In a hand-worked 400 V knife switch, two copper blades, 30 mm wide and 6 mm apart, close over this fixed contact and carry 144 A. It mounts with one M10 bolt and a 23 mm washer on a flat bar 30 mm wide; from that bolt, the middle of the blade pair lies 24 mm to one side, and the blades' pivot is 120 mm down and 35 mm in front of the bar's face. Shut, the blades cover 20 to 50 mm in front of the bar, and the lever's nose comes to rest on the contact's tip at 50 mm. Springs pinch the blades with about 220 N. Three go in each product, 900 a year.

The blades need a flat fin standing out from the bar, offset from its bolt, so the part is an L of 6 mm copper, 30 mm wide. The fin's middle stands 24 mm from the bolt and reaches 50 mm forward, which gives the blades all but the last 1.5 mm of their width in contact and the lever its stop.

The inside bend radius is 9 mm. It begins 12 mm from the bolt's centre, just outside the washer's 11.5 mm. At the 11 mm hole, 19 × 6 = 114 mm² remain, or 1.3 A/mm².

Blades that meet a square edge would butt against it. The tip is therefore milled with 1.5 mm chamfers, leaving a 3 mm nose that enters the 6 mm gap. The blank is laser-cut, drilled and bent once, then tinned to keep the contact faces from oxidising.

CAD program (FreeCAD, mm):

```python
"""Contact tongue."""

import FreeCAD as App
import Part
from FreeCAD import Vector
import math

BAR_W = 30
CLEAR = {3: 3.4, 4: 4.5, 5: 5.5, 6: 6.6, 8: 9, 10: 11, 12: 13.5, 16: 17.5}
TONGUE_T = 6
TONGUE_X = 24
TONGUE_H = 50
TONGUE_LEAD = 1.5


def switch_tongue():
    x = TONGUE_X + TONGUE_T / 2
    r = 1.5 * TONGUE_T  # inside radius of the bend
    reach = r + TONGUE_T
    centre = Vector(x - reach, -BAR_W / 2, reach)

    def at(px, pz):
        return Vector(px, -BAR_W / 2, pz)

    def bend(radius):
        s = radius * math.sqrt(0.5)
        return Part.Arc(
            centre + Vector(0, 0, -radius),
            centre + Vector(s, 0, -s),
            centre + Vector(radius, 0, 0),
        ).toShape()

    def line(a, b):
        return Part.LineSegment(a, b).toShape()

    # The section of the bent sheet
    wire = Part.Wire([
        line(at(-BAR_W / 2, 0), at(x - reach, 0)),
        bend(reach),
        line(at(x, reach), at(x, TONGUE_H)),
        line(at(x, TONGUE_H), at(x - TONGUE_T, TONGUE_H)),
        line(at(x - TONGUE_T, TONGUE_H), at(x - TONGUE_T, reach)),
        bend(r),
        line(at(x - reach, TONGUE_T), at(-BAR_W / 2, TONGUE_T)),
        line(at(-BAR_W / 2, TONGUE_T), at(-BAR_W / 2, 0)),
    ])
    tongue = Part.Face(wire).extrude(Vector(0, BAR_W, 0))
    hole = Part.makeCylinder(CLEAR[10] / 2, TONGUE_T + 2, Vector(0, 0, -1))
    return tongue.cut(hole)


part = switch_tongue()
# The two long edges at the top of the tongue
lead_edges = [
    e for e in part.Edges
    if e.BoundBox.ZMin > TONGUE_H - 0.01 and abs(e.Length - BAR_W) < 0.01
]
result = part.makeChamfer(TONGUE_LEAD, lead_edges)
Part.show(result)
```
